- Keeps a gripper's pivot pin from creeping out of its plates.
- Datum: the front plate's outer face, on the pin's axis.
- The pin is 20 across and ends flush with that face. It has an M8 thread, 20 deep, in its end, and a head at its other end.
- The plate's hole is reamed 20. The plate is flat for 35 mm around the axis. Between the plates, the jaw's bush has 1 mm of end play.
- Axial load: only what friction drags along as the jaw swings, below 1 kN.
- A second gripper can come close in front, so part and screw may stand out 30 at most.
- It comes off whenever the jaw is removed. 80 are needed a year.

A disc larger than the hole, screwed to the pin's end, is enough. It is laser-cut from 4 mm S235, tumbled and blackened.

At 32 across it overlaps the 20 mm hole by 6 mm all round, so neither pin nor cap can pass. As the pin ends flush, the cap lies on pin and plate alike. If a pin is a few tenths short, the screw draws the plates together by that much at most, then clamps the cap on the pin's end. The bush's 1 mm of end play takes that up, so the jaw stays free.

The hole is 9 mm, clearance for M8. The cap needn't run true, as the overlap far exceeds that play. With 4 mm under its head, an M8 × 20 screw has 16 mm in the 20 mm thread. Cap and 8 mm screw head stand out 12 mm of the 30 allowed. Under 1 kN the 6 mm overhang hardly bends.

CAD program (build123d, mm):

```python
"""Pin cap."""

from build123d import *

CLEARANCE = {3: 3.4, 5: 5.5, 6: 6.6, 8: 9, 10: 11, 12: 13.5}
PIN_CAP = (32, 4)
ON_BASE = (Align.CENTER, Align.CENTER, Align.MIN)


def disc(d, z0, z1, mode=Mode.ADD):
    """A cylinder on the Z axis of the part that is being built."""
    with Locations((0, 0, min(z0, z1))):
        Cylinder(d / 2, abs(z1 - z0), align=ON_BASE, mode=mode)


with BuildPart() as cap:
    disc(PIN_CAP[0], 0, PIN_CAP[1])
    Hole(CLEARANCE[8] / 2)

result = cap.part
```
